Two framed doors close the transfer chamber of a glove box, and each hangs by an upright member of its own frame, alike in both. This is that member.

From its mid-height, the door's outer face and the hinged edge:
- Corner pieces 20 mm square sit 285 mm apart, with 17 mm square legs reaching 18 mm in.
- The pane in its rubber is squeezed to 6 mm, with its mid-plane 4.5 mm behind the outer face. It is covered from 20 to 30 mm in from the hinged edge, mitred to the rails.
- Two hinge leaves lie flat on the hinged edge, centred 103 mm above and below the middle. Each takes two M3 screws 34 mm apart, 8 mm behind the outer face.

There is no access behind the screws. A door weighs about 1 kg, with its centre 150 mm from the hinge line. One door hinges on the left and the other on the right. Yearly need: 600.

The door's weight pulls on the upper hinge with about 10 N x 150 / 206, or 7 N, so strength is easy. The problem is getting an M3 thread into a thin closed tube.

The stile is extruded in 6063-T6, 20 mm square with 1.5 mm walls and one pane groove, 6 mm wide and 10 mm deep. It is cut to 285 mm with its lips mitred. A wall of 1.5 mm would hold only three turns of M3, so I drill four 5 mm holes for rivet nuts, which are set from outside. Each hole is countersunk to 6 mm, so that the nut's head lies flush and the hinge leaf sits flat.

The holes lie 86 and 120 mm from the middle. The corner legs reach to within 124.5 mm of it, so the outer holes clear them by 2 mm. The pattern is the same above and below the middle, so turning the stile over suits the other door.

CAD program (build123d, mm):

```python
"""Hinge stile, lying along x with its mid-height at x = 0. The hinged edge is y = 0, called the outer wall below; the door's outer face is z = 0, called the front."""

from math import cos, radians, sin, tan
from build123d import *

X, Y, Z = Vector(1, 0, 0), Vector(0, 1, 0), Vector(0, 0, 1)
BOTH = (-1, 1)
LEAN = 35
TUBE, WALL, LIP, GROOVE, EDGE_R = 20, 1.5, 10, 6, 1.5
SQUARE = (90, TUBE)
SILL = (180 - LEAN, 27)
CHAMBER_H = 325
HINGE_HOLE = 12
HINGE_PITCH = 34
HINGE_Z = 103
RIVET_3 = 5
RIVET_SINK = 0.5


def pair(pitch, middle=0):
    return [middle - pitch / 2, middle + pitch / 2]


def clear(span):
    """The length of the bar between two square corners."""
    return span - 2 * TUBE


def outline(form, inset=0, depth=TUBE):
    """A bar's tube: the outer edge at the origin, the first flank along the sketch's x, which is the part's y."""
    angle, flank = form
    mitre, far, deep = 1 / tan(radians(angle / 2)), flank - inset, depth - inset
    first = [(inset * mitre, inset), (far, inset), (far, deep)]
    bend = [(deep * mitre, deep), second_flank(form, far, deep)] if form != SQUARE else []
    return [*first, *bend, second_flank(form, far, inset)]


def second_flank(form, along, deep):
    a = radians(form[0])
    return along * cos(a) + deep * sin(a), along * sin(a) - deep * cos(a)


def drilled(face, places, offset, d, sink=0):
    """Holes through one wall. The front carries the first lip, the back lies opposite; the outer and inner walls join them."""
    frames = {"front": ((0, offset, 0), -Z), "back": ((0, offset, TUBE), Z), "outer": ((0, 0, offset), -Y), "inner": ((0, TUBE, offset), Y),
              "sill": ((0, *second_flank(SILL, SILL[1], offset)), Y.rotate(Axis.X, SILL[0]))}
    origin, normal = frames[face]
    return [(Pos(x, 0, 0) * Plane(origin, X, normal).location, d, sink) for x in places]


PLAIN = (SQUARE, SQUARE)  # a groove between two square corners
ONE = [PLAIN]


def hinge_holes(face, offset):
    return drilled(face, [x for k in BOTH for x in pair(HINGE_PITCH, k * HINGE_Z)], offset, RIVET_3, RIVET_SINK)


length = clear(CHAMBER_H)
grooves = ONE
holes = hinge_holes("outer", TUBE - HINGE_HOLE)
form = SQUARE

angle, flank = form
with BuildPart() as piece:
    with BuildSketch(Plane.YZ) as section:
        Polygon(*outline(form), align=None)
        fillet(section.vertices().sort_by_distance((0, 0, 0))[0], EDGE_R)
        Polygon(*outline(form, WALL), align=None, mode=Mode.SUBTRACT)
    extrude(amount=length / 2, both=True)
    for plane, inward, corners in zip((Plane.XY, Plane.XY.rotated((angle, 0, 0))), (1, -1), grooves):
        start, end = (length / 2 - LIP * (corner == SQUARE) for corner in corners)
        with BuildSketch(plane, plane.offset(inward * (WALL + GROOVE))):
            Polygon((-length / 2, flank), (length / 2, flank), (end, flank + LIP), (-start, flank + LIP), align=None)
        extrude(amount=inward * WALL)
    for place, d, sink in holes:
        with Locations(place):
            if sink:
                CounterSinkHole(d / 2, d / 2 + sink, WALL, 90)
            else:
                Hole(d / 2, WALL)

result = piece.part
```
